The battery of a small transport vehicle slides on two runners, which lie on two lengthwise rails. Design the rail; 200 are needed a year.

- It lies on the 5 mm steel floor plate along y = 150 mm, measured from the vehicle's centreline.
- Its ends meet two cross rails, whose faces are at x = ±235 mm.
- Two runners cross over it at x = ±100 mm, with their undersides 30 mm above the plate.
- The battery weighs 25 kg. When it is drawn out sideways, the nearer rail takes up to 176 N from each runner.
- Screw heads 13.5 mm across lie in the plate at y = 173 mm and must stay reachable.
- Dry workshop air.

Height and length follow from the neighbours: 30 mm from plate to runner, and 470 mm between the cross rails. What remains is the section. I choose square tube, 30 x 30 x 2 mm in S235, sawn square at both ends. Its flat faces meet plate, cross rails and runners directly, so it needs no brackets and is welded straight to them.

Even if the plate gave no support, 176 N at 135 mm from each end makes 24 N m. With its rounded corners the tube's section modulus is 1,860 mm³, so the stress is 13 MPa, and the sag is about 0.1 mm. The battery will still slide freely. The outer face at y = 165 mm just clears the screw heads, by 1.25 mm. A weld bead there would not, so the rail is welded to the plate along its inner face only. There are no holes; the frame is coated after welding.

The part in CadQuery (millimetres):

```python
"""Chassis long rail, along x and centred on its own middle, which lies at y = 150 in the vehicle, 15 above the floor plate."""

import cadquery as cq

TUBE, TUBE_WALL, TUBE_R = 30, 2, 3  # square tube: side, wall and outer corner radius
POST_X = 250

LONG_L = 2 * POST_X - TUBE
BORE = TUBE - 2 * TUBE_WALL

outer = cq.Workplane("YZ").box(TUBE, TUBE, LONG_L).edges("|X").fillet(TUBE_R)
inner = cq.Workplane("YZ").box(BORE, BORE, LONG_L).edges("|X").fillet(TUBE_R - TUBE_WALL)

result = outer.cut(inner)
```
